The two plastic half shells round a knee drive meet in an upright seam at the front. They tend to gape there. This piece holds them together from inside.

- The shells are 6.5 mm thick at the seam and flat inside for 38 mm to each side. The flat runs from 15 mm below the screws to well above them.
- One M3 x 10 screw per half comes from outside, 11 mm from the seam.
- The piece is screwed to one half first. The other half is then closed over it, when nobody can reach inside.
- It holds the shells flush against a knock or pull of about 100 N.
- Sweat and cleaning fluid can seep in.
- 60 a year.

Nobody can hold a nut once the shells are closed, so the tie carries the threads itself. It is a flat plate, 36 x 14 x 3 mm, with two M3 holes 22 mm apart.

The screws have 3.5 mm left behind the shells, so 3 mm of plate uses nearly all of it and gives six turns of thread. In steel that is ample for 100 N; in the shell's plastic the thread would wear out after a few openings. Stainless 304 needs no coating, which would clog such small threads.

The plate is laser-cut and then tapped. It reaches 18 mm to each side of the seam, inside the shells' flat, and 7 mm past each screw, so it bears on both halves and keeps them in line. The 2 mm corners don't catch on cables when the shell is put on.

The part in FreeCAD (millimetres):

```python
"""Seam tie."""

import FreeCAD as App
import Part
from FreeCAD import Vector

Y = Vector(0, 1, 0)
SEAM_SCREWS_D = 3
SEAM_SCREWS_X = (-11, 11)


tie = Part.makeBox(36, 3, 14, Vector(-18, 0, -7))
tie = tie.makeFillet(2, [e for e in tie.Edges if e.BoundBox.YLength > 1])
for x in SEAM_SCREWS_X:
    tie = tie.cut(Part.makeCylinder(SEAM_SCREWS_D / 2, 3, Vector(x, 0, 0), Y))

result = tie
Part.show(result)
```
